- Seals a screw cap against a centrifuge insert, and against the bare tube when the insert is out.
- Cap: a round pocket, 28.5 mm in bore and 1.1 mm deep, under a flat roof. The seal must stay in it when the cap is off, and go in past thread crests of the same bore.
- Insert, measured from the roof: a flat ring 0.7 mm below it when closed, 23.2 to 27.8 mm in diameter. An air groove 0.8 mm wide in its top leaves sealing lands of 0.55 and 0.95 mm, narrowed to 0.4 and 0.8 mm at one air hole.
- Tube rim: a flat ring from 26.1 to 28.2 mm, closed to the same 0.7 mm.
- Closing torque comes from gloved fingers, so the seal must yield easily.
- Touched by sample, buffers and 70% ethanol at 0 to 40 °C.
- Quantity: 500,000 a year.

A seal on lands as narrow as 0.4 mm, closed by fingers, has to be soft and must not soak up sample. Closed-cell PE foam does both.

The sheet is 1 mm thick. In the 0.7 mm gap it is squeezed by 0.3 mm, or 30%, on the insert and on the bare rim alike. It also fits within the 1.1 mm pocket.

The disc is 28.9 mm across, 0.4 mm more than the pocket. It bends past the thread crests, presses outward on the bore and stays in without glue. Being full and plain, it covers both sealing rings and can go in either way up.

It is cut from foam strip on a steel-rule die. The narrow sealing lands remain to be leak-tested.

The model, in OpenSCAD:

```openscad
// Liner.

$fn = 96;

liner_d = 28.9;  // pressed into the pocket
liner_t = 1;

cylinder(h = liner_t, d = liner_d);
```
